A small motor's rear bearing sits in a pocket and must not move along the shaft, because an encoder depends on it. Design the piece that holds it in from the open side. The bearing's outer ring is 17 mm across and stands 0.2 mm proud of the pocket's boss; only its face outside 14.6 mm diameter may be touched, as the inner ring turns.

Three M2 screws come through the boss from behind, 120° apart at 11.1 mm radius, and end 2 mm beyond the ring's face. Potted windings begin 2.35 mm from that face, and the room round the axis is 31 mm across. Midway between two of the screws, three live leads about 1 mm thick rise out of the windings, their middles 12.15 mm from the axis, and must not be touched. The shaft can pull on the bearing with 59 N, at about 100 °C. We need 100,000 a year.

The screw heads are on the far side, so this plate has to be the nut. It is blanked from 2 mm DC01 steel, tapped M2 and zinc plated. Two millimetres gives five turns of thread, ends flush with the screw tips and leaves 0.35 mm to the windings.

The 14.8 mm bore keeps the plate on the outer ring and well clear of the turning one. The body is a 21.4 mm ring, with three ears of 2.8 mm radius that leave 1.8 mm of steel round each thread. The ears reach 13.9 mm from the axis, inside the 15.5 mm allowed. Between them the ring's edge, at 10.7 mm, stays about 1 mm inside the leads; a plain round plate as wide as the ears would foul them.

Because the bearing stands proud, the screws pull the plate onto it and not onto the boss. At 0.07 N m each screw gives about 0.07 / (0.2 × 0.002) = 175 N, so the three clamp with some 525 N against the 59 N pull.

CAD program (CadQuery, mm):

```python
"""Bearing retainer."""

import math
import cadquery as cq

RETAINER_SCREW_R = 11.1
RETAINER_ANGLE = 25
RETAINER_T, RETAINER_D, RETAINER_BORE, RETAINER_EAR_R = 2, 21.4, 14.8, 2.8


def is_ear_corner(edge):
    c = edge.Center()
    return abs(math.hypot(c.x, c.y) - RETAINER_D / 2) < 0.01 and abs(c.y) > 0.01


ears = (
    cq.Workplane("XY")
    .polarArray(RETAINER_SCREW_R, RETAINER_ANGLE, 360, 3)
    .circle(RETAINER_EAR_R)
    .extrude(RETAINER_T)
)

screw_holes = (
    cq.Workplane("XY")
    .polarArray(RETAINER_SCREW_R, RETAINER_ANGLE, 360, 3)
    .circle(2 / 2)
    .extrude(RETAINER_T)
)

bore = cq.Workplane("XY").circle(RETAINER_BORE / 2).extrude(RETAINER_T)

retainer = (
    cq.Workplane("XY")
    .circle(RETAINER_D / 2)
    .extrude(RETAINER_T)
    .union(ears)
    .edges("|Z")
    .filter(is_ear_corner)
    .fillet(1.5)
    .cut(bore)
    .cut(screw_holes)
)

result = retainer
```
